A paddock stand comes apart for shipping at two joints, and this part bridges one of them. Two 32 mm tubes meet end to end with a 3 mm gap; both are bored to 28.18 mm, one for 65 mm and the other for 68. The part stays for good in the first tube, and the buyer slides the second over it. An M10 bolt crosses the joint 25 mm from the first tube's end, tightened to about 7.5 kN, and must not crush it. Levering bends the joint with 168 Nm at the gap, and the load twists it with up to 84 Nm. The part is painted with the first tube, 0.08 mm thick. Need: 20,000 a year, each as light as is sensible.

Bending at the gap and the bolt's squeeze settle the section. I turn it from thick S235 tube to 27.8 mm outside, with a 12 mm bore. That gives 2,036 mm³ and 82 MPa at 168 Nm, and leaves a 7.9 mm wall under the bolt. Solid bar would add 0.12 kg to each for little strength.

The 27.8 mm leaves 0.38 mm of play in the bores, and 0.22 mm once painted, so the buyer can still push the joint together. The length is 130 mm: 62 in the first tube, 3 across the gap and 65 in the second. Both ends have a 1.5 mm chamfer as a lead-in.

The cross hole is 10.1 mm, close on the bolt, which then works as a pin against the twist. It is drilled once the part is welded in, so that it lines up with the frame. It is then plugged for painting: 0.08 mm on its wall would narrow it to 9.94 mm, and the bolt's shank can be a full 10.

The part in CadQuery (millimetres):

```python
"""Spigot. It lies along Z with its middle at the origin, 3 mm past the first tube's end; the second tube is on the +Z side."""

import cadquery as cq

TUBE_D = 32
SEAM_Y = 257  # the first tube's end, from the stand's axles
SPIGOT_D, SPIGOT_BORE, SPIGOT_LEAD = 27.8, 12, 1.5
SPIGOT_L, SPIGOT_IN = 130, 62  # whole length, and length in the first tube
BOLT_Y = 282
BOLT_HOLE = 10.1
SPIGOT_Y = SEAM_Y - SPIGOT_IN + SPIGOT_L / 2  # its middle

spigot = (
    cq.Workplane("XY")
    .cylinder(SPIGOT_L, SPIGOT_D / 2)
    .edges("%CIRCLE")
    .chamfer(SPIGOT_LEAD)
    .faces(">Z")
    .workplane()
    .hole(SPIGOT_BORE)
)
bolt_hole = (
    cq.Workplane("YZ", origin=(0, 0, BOLT_Y - SPIGOT_Y))
    .circle(BOLT_HOLE / 2)
    .extrude(TUBE_D / 2, both=True)
)

result = spigot.cut(bolt_hole)
```
